A 50 kg hotel robot with 30 kg of cargo needs a chassis whose own weight helps to keep it upright; 2,000 a year. Its underside is 80 mm above the floor; from the robot's centre (x to its left, y rearward) it takes M6 posts at (±128,±70), parallel 12 mm wheel guides at (±114,±40), each with a shoulder over an 8.97 mm pilot 14 mm long, an M6 screw from below and a block across each pair's tops, and castors at (±76,-149), (±94,134) and (0,-168) on 48 mm squares of M6, plus M4 fixings at (±81,-115) (±81,-45) (±69,60) (±69,130) (132,-144) (132,-96) (±50,40) (±40,148.5) (±76,-180) (±76,-146) (±25,-155.5) (±22,167) (±83.9,152.9) (±119.5,127) (-99.7,-161.9) (-161.9,-99.7) (38,-188) (68,-188) (±15,178) (±140.8,-140.3) (±162.6,-114.3) (±172.3,±99.5), and leads at (0,38). Drive wheels of 160 mm turn at y=0, z=80, outward of x=±142, with 44 mm wide mounts and cables inward to ±69; a surrounding bumper of 229 mm inner radius, its front half 3 mm further forward, and a bracket at y=-206 must stop after 3 mm.

The part has to be heavy, flat and full of threads, so I cut its outline, wells and 12 mm hole from 15 mm S235 by laser, then drill and tap it. The smaller holes stay out of the laser's file, since most are far narrower than the plate is thick: they are drilled 3.3 mm for M4, 5 mm for M6, 6.6 mm for the posts' screws and 8.8 mm before the reamer. About 0.108 m² of plate weighs 12.7 kg, all of it below 95 mm, and no separate ballast is needed.

The thickness also serves the joints. The castors' M6 screws and the M4 screws go straight into the plate, the posts' screws pass through it, and the wheel guides stand in 9 mm holes reamed to H7, which set their places. The pilots have up to 0.045 mm of play there, which alone would let the guides lean 0.4 mm over their 117 mm; their shoulders, drawn down on the plate, and the blocks across their tops hold them upright and parallel.

Two stepped wells open to the sides. Each is 172 mm wide round the wheel and narrows to 50 mm for the axle mount and its cable.

The outline is a 208 mm radius disc with six ears that reach 226 mm. They leave the bumper about 3 mm of stroke; the four front ones are shifted 3 mm forward with it. A flat at y=-203 stops the bracket in the same way. A 12 mm hole passes the leads.

CAD program (CadQuery, mm):

```python
"""Base plate."""

import math
import cadquery as cq

SKIRT_LEAD = 3
BUMPER_STROKE = 3
TOWER_R = 199
TOWER_ANGLES = (30, 150, 210, 330)
HATCH_ANGLE = -45
PANEL_Y = -200
CARRIER_BOSS_Y = -208
CLEAR = {3: 3.4, 4: 4.5, 5: 5.5, 6: 6.6, 8: 9}  # clearance holes by screw
PLATE_Z, PLATE_T, PLATE_R = 80, 15, 208  # underside; the plate is the chassis, and keeps the centre of mass low
EAR_R, EAR_W, FRONT_EARS, REAR_EARS = 226, 24, (-148, -114, -66, -32), (55, 125)  # the plate's ears end the skirt's stroke
SHEET = 2
POSTS = [(x, y) for y in (70, -70) for x in (-128, 128)]  # the front stays open for the battery
CASTORS = [(side * x, y) for x, y in ((76, -149), (94, 134)) for side in (-1, 1)]
SILL_WHEEL_Y = -168
BATTERY_W = 130
BATTERY_L = 170
BATTERY_Y = -55
BATTERY_STOP_Y = BATTERY_Y - BATTERY_L / 2 - 0.5
BATTERY_STOP_FOOT_X = 25
GUARD_LEG_Y = -80
GUARD_SCREWS = [(x, GUARD_LEG_Y + y) for x in (-81, 81) for y in (-35, 35)]
CONTROLLER_Y = 95
CONTROLLER_HOLES = (138, 70)
CONTACTOR_AT, CONTACTOR_EARS = (132, -120), 48
SHELF_POSTS = [(-50, 40), (50, 40), (-40, 148.5), (40, 148.5)]
BOARD_R = 158
BOARD_ANGLE = 36
FAN_Y = 182
FOOT_HOLE = 15
PANEL_FOOT_X, FAN_FOOT_X, BOARD_FOOT_X = 44, 22, 22
CONTACT_MOUNTS = [(x, y) for y in (-180, -146) for x in (-76, 76)]
CLIFFS, CLIFF_EARS = [(53, -188), (0, 178)], 30  # middles of two floor sensors under the plate, and the distance between each one's screws
BUMPER_R = 198
BUMPER_ANGLES = (-140, -40)
BUMPER_EARS = 34
PLATE_PORT_Y, PLATE_PORT_D = 38, 12  # for the leads from under the plate
HUB_X = 168
WHEEL_D = 160
DRUM_FACE_Z = -22
COVER_T = 4
AXLE_SHOULDER_Z = -39
SLIDER_T = 30
CLAMP_W = 44
SLIDER_X = HUB_X + AXLE_SHOULDER_Z - SLIDER_T / 2
GUIDE_Y = 40
PILOT_HOLE = 9
CASTOR_HX = 48  # bolt holes apart, along the plate's length
CASTOR_HY = 48  # bolt holes apart, along its width


def polar(r, angle):
    return r * math.cos(math.radians(angle)), r * math.sin(math.radians(angle))


def grid(w, l, at=(0, 0)):
    return [(at[0] + x * w / 2, at[1] + y * l / 2) for x in (-1, 1) for y in (-1, 1)]


def outline(points):
    """A block of the plate's thickness through (u, v) or (u, v, corner radius)."""
    block = cq.Workplane("XY", origin=(0, 0, PLATE_Z)).polyline([p[:2] for p in points]).close().extrude(PLATE_T)
    for u, v, radius in [p for p in points if len(p) > 2]:
        corner = cq.selectors.NearestToPointSelector((u, v, PLATE_Z + PLATE_T / 2))
        block = block.edges("|Z").edges(corner).fillet(radius)
    return block


def turned_by(points, angle):
    c, s = polar(1, angle)
    return [(x * c - y * s, x * s + y * c) for x, y in points]


GUIDES = grid(2 * SLIDER_X, 2 * GUIDE_Y)
CASTOR_SCREWS = [at for castor in [*CASTORS, (0, SILL_WHEEL_Y)] for at in grid(CASTOR_HX, CASTOR_HY, castor)]
CONTROLLER_SCREWS = grid(*CONTROLLER_HOLES, (0, CONTROLLER_Y))
CONTACTOR_SCREWS = [(CONTACTOR_AT[0], CONTACTOR_AT[1] + side * CONTACTOR_EARS / 2) for side in (-1, 1)]
PANEL_FEET = turned_by([(side * PANEL_FOOT_X, PANEL_Y + FOOT_HOLE) for side in (-1, 1)], HATCH_ANGLE)
FAN_FEET = [(side * FAN_FOOT_X, FAN_Y - FOOT_HOLE) for side in (-1, 1)]
CLIFF_SCREWS = [(x + side * CLIFF_EARS / 2, y) for x, y in CLIFFS for side in (-1, 1)]
SKIRT_SCREWS = [polar(TOWER_R, angle) for angle in TOWER_ANGLES]
BOARD_BRACKET_FEET = [at for angle in (BOARD_ANGLE, -BOARD_ANGLE) for at in turned_by([(side * BOARD_FOOT_X, BOARD_R + FOOT_HOLE) for side in (-1, 1)], angle)]
BATTERY_STOP_FEET = [(side * BATTERY_STOP_FOOT_X, BATTERY_STOP_Y - FOOT_HOLE) for side in (-1, 1)]
BUMPER_SCREWS = [at for angle in BUMPER_ANGLES for at in turned_by([(BUMPER_R, -BUMPER_EARS / 2), (BUMPER_R, BUMPER_EARS / 2)], angle)]

face = HUB_X + DRUM_FACE_Z - COVER_T - 4
well = [(BATTERY_W / 2 + 2, CLAMP_W / 2 + 3, 5), (face, CLAMP_W / 2 + 3, 2), (face, WHEEL_D / 2 + 6, 6), (PLATE_R + 5, WHEEL_D / 2 + 6)]  # motor cable, slider's lug, hub and tyre

plate = cq.Workplane("XY", origin=(0, 0, PLATE_Z)).circle(PLATE_R).extrude(PLATE_T)

# a flat, on which the contact bracket ends its stroke
flat = (
    cq.Workplane("XY")
    .box(PLATE_R, 20, PLATE_T, centered=(True, False, False))
    .translate((0, CARRIER_BOSS_Y + SHEET + BUMPER_STROKE - 20, PLATE_Z))
)
plate = plate.cut(flat)

ear = (
    cq.Workplane("XY")
    .box(40, EAR_W, PLATE_T, centered=(False, True, False))
    .edges("|Z")
    .fillet(5)
    .translate((EAR_R - 40, 0, PLATE_Z))
)
for angle in FRONT_EARS:
    plate = plate.union(ear.rotate((0, 0, 0), (0, 0, 1), angle).translate((0, -SKIRT_LEAD, 0)))
for angle in REAR_EARS:
    plate = plate.union(ear.rotate((0, 0, 0), (0, 0, 1), angle))

wheel_well = outline(well + [(p[0], -p[1], *p[2:]) for p in well[::-1]])
for angle in (0, 180):
    plate = plate.cut(wheel_well.rotate((0, 0, 0), (0, 0, 1), angle))

result = (
    plate.faces(">Z").workplane(origin=(0, 0, PLATE_Z + PLATE_T))
    .pushPoints(POSTS).hole(CLEAR[6])
    .pushPoints(GUIDES).hole(PILOT_HOLE)  # H7
    .pushPoints([(0, PLATE_PORT_Y)]).hole(PLATE_PORT_D)
    .pushPoints(CASTOR_SCREWS).hole(6)  # M6
    .pushPoints(GUARD_SCREWS + CONTROLLER_SCREWS + CONTACTOR_SCREWS + SHELF_POSTS + CONTACT_MOUNTS + BATTERY_STOP_FEET + PANEL_FEET + FAN_FEET + BOARD_BRACKET_FEET
                + CLIFF_SCREWS + BUMPER_SCREWS + SKIRT_SCREWS).hole(4)  # M4
)
```
